The cable room in a robot's base is closed by a flat steel lid, 4 mm thick, on a milled iron rim. Dust and mop water must stay out. Datum: middle of the lid's screw pattern, mm.

- Room's opening: x = −103 to 105, y = −122 to 122, corners 14.
- Milled rim: x = −125 to 123, y to about ±146.
- Ten M6 screws: (−114, ±134), (0, ±134), (114, ±134), (−114, ±45), (114, ±45).
- The lid comes off for service and goes back on the same seal.
- Some oil mist. 300 a year.

A flat ring of closed-cell NBR foam, 3 mm thick and squeezed to 2 mm, stands oil, and the milled rim needs no groove. Solid rubber 1.5 mm thick wouldn't surely keep mop water out. To even out a 4 mm lid between screws at most 114 mm apart, it should be squeezed to 1.2 mm, a fifth. Rubber keeps its volume, so its lands, 16 to 20 mm wide, would have to spread by 2 to 2.5 mm at each edge. Between dry faces that takes some 20 MPa, or 360 kN on 18 000 mm²; ten M6 screws give at most about 160 kN, and the lid bows between them.

The foam takes only about 0.1 MPa, 2 kN in all. But 200 N a screw is too little to keep the screws tight, or to make the serrated washer under one head bite through the lid's paint and earth it. So a steel spacer round each screw, 9 mm outside, 6.4 mm inside and 2 mm high, sets the gap, and the screws are tightened against it to 5 N m, some 4 kN each. The lid's designer is asked for these ten spacers, and to let the lid lie 2 mm above the rim, 0.8 mm higher than on solid rubber. Its M6 × 16 screws still reach over 9 mm into the iron.

The outline is 245 × 286 mm and stays within the rim, so no rubber shows. The window is 1 mm larger than the opening all round, and foam, whose cells take up the squeeze, doesn't creep into the room. All ten screws, with their spacers, pass through the ring in 9 mm holes, which keep it in place once the screws are in; until then it lies loose on the rim. The narrowest land beside a hole is 3.3 mm.

A steel-rule die cuts outline, window and holes in one stroke, for a low tool price at 300 a year.

The model, in CadQuery:

```python
"""Lid gasket. The middle of the screw pattern lies at x = 451, y = 0, and the face on the rim at z = 0."""

import cadquery as cq


def grid(xs, ys):
    return [(x, y) for x in xs for y in ys]


FOAM = 3  # closed-cell NBR, free; the spacers let it be squeezed to 2
TAIL_END = 574
TAIL_HALF = 150
TAIL_WALL = 18
TAIL_ROOM = (348, TAIL_END - TAIL_WALL, -122, 122, 14)
LID_FROM, LID_SCREWS = 326, grid((337, 451, 565), (-134, 134)) + grid((337, 565), (-45, 45))


def oblong(x0, x1, y0, y1, r, height, inset=0):
    """A plate on z = 0 from x0 to x1 and y0 to y1 with corners of radius r, drawn in all round by the inset."""
    return (
        cq.Workplane("XY")
        .center((x0 + x1) / 2, (y0 + y1) / 2)
        .rect(x1 - x0 - 2 * inset, y1 - y0 - 2 * inset)
        .extrude(height)
        .edges("|Z")
        .fillet(r - inset)
    )


rim = (LID_FROM + 2, TAIL_END - 1, 7 - TAIL_HALF, TAIL_HALF - 7, 10)
window = TAIL_ROOM
points = LID_SCREWS
spacer = 9  # outside the steel spacer round each M6 screw
thickness = FOAM

holes = cq.Workplane("XY").pushPoints(points).circle(spacer / 2).extrude(thickness)

result = (
    oblong(*rim, thickness)
    .cut(oblong(*window, thickness, inset=-1))
    .cut(holes)
)
```
